Four of these guide the lifting head of a wafer stage, 10 mm up and down in all. We need 600 a year.

Take z = 0 where the lower end stands in a spring cup, whose floor has a 6 mm centring hole 2 mm deep. The head's mounting face is at z = 86.5. Above it is a 12 mm bore, 16 mm deep, and an M6 screw comes down through it to z = 90.5. Between them runs a preloaded ball bush. It asks for a 15.997 to 16.002 mm rod of at least 58 HRC, and its balls touch the rod anywhere from z = 9 to 70. At the top of the lift the bush's upper end is at z = 41.5.

The spring pushes up with 28 N. In an emergency stop the head pulls sideways with 190 N per rod, acting at z = 116. Clean air, a little grease, yearly service.

The balls roll directly on the rod, so hardness decides the material: 440C stainless, induction hardened along the ball track. It is turned with grinding stock, hardened, then track and spigot are ground in line to size.

The 16 mm body is 86.5 mm long and ends in a square shoulder, which sets the head's height. Above it an 11.97 mm spigot, 14 mm long with its relief, centres the rod in the head. The relief, 11.4 mm across and 2.5 mm long, lets the grinding wheel run out at the shoulder. The spigot is tapped M6 and stays soft there; the screw engages 10 mm.

In the emergency stop the bush end sees 190 x 0.0745 = 14 N m, or 35 MPa. The relief, hollowed by the thread, sees 5.6 N m and about 42 MPa. Both are low for this steel.

A 5.9 mm tip, 2 mm long and chamfered, finds the hole in the cup.

The part in CadQuery (millimetres):

```python
"""Guide rod."""

import cadquery as cq

PITCH = {3: 0.5, 4: 0.7, 5: 0.8, 6: 1, 8: 1.25}
THREAD_DEPTH = {3: 8, 4: 10, 5: 12, 6: 14, 8: 14}
SLIP = 0.03
CAR_TOP = 45
ROD_D, ROD_Z, SPIGOT_D, SPIGOT_L, SPIGOT_RELIEF, TIP_D, TIP_L = 16, 31.5, 12, 14, 11.4, 6, 2
HOUSING_Z = 156
LUG_Z = 7
RELIEF_W = 2.5
ROD_L = HOUSING_Z + LUG_Z - CAR_TOP - ROD_Z


def tapped(body, m):
    body = body.faces(">Z").workplane().hole(m, THREAD_DEPTH[m])
    return body.faces(">Z").workplane().hole(round(m - PITCH[m], 1), THREAD_DEPTH[m] + 3 * PITCH[m])


stock = 0

rod = (
    cq.Workplane("XY")
    .circle(ROD_D / 2 + stock)
    .extrude(ROD_L)
    .faces("<Z")
    .edges()
    .chamfer(0.8 + stock)
)
rod = rod.faces(">Z").workplane().circle(SPIGOT_RELIEF / 2).extrude(RELIEF_W)
rod = (
    rod.faces(">Z")
    .workplane()
    .circle((SPIGOT_D - SLIP) / 2 + stock)
    .extrude(SPIGOT_L - RELIEF_W)
    .faces(">Z")
    .edges()
    .chamfer(0.8 + stock)
)
rod = (
    rod.faces("<Z")
    .workplane()
    .circle((TIP_D - 0.1) / 2)
    .extrude(TIP_L)
    .faces("<Z")
    .edges()
    .chamfer(0.8)
)

result = tapped(rod, 6)
```
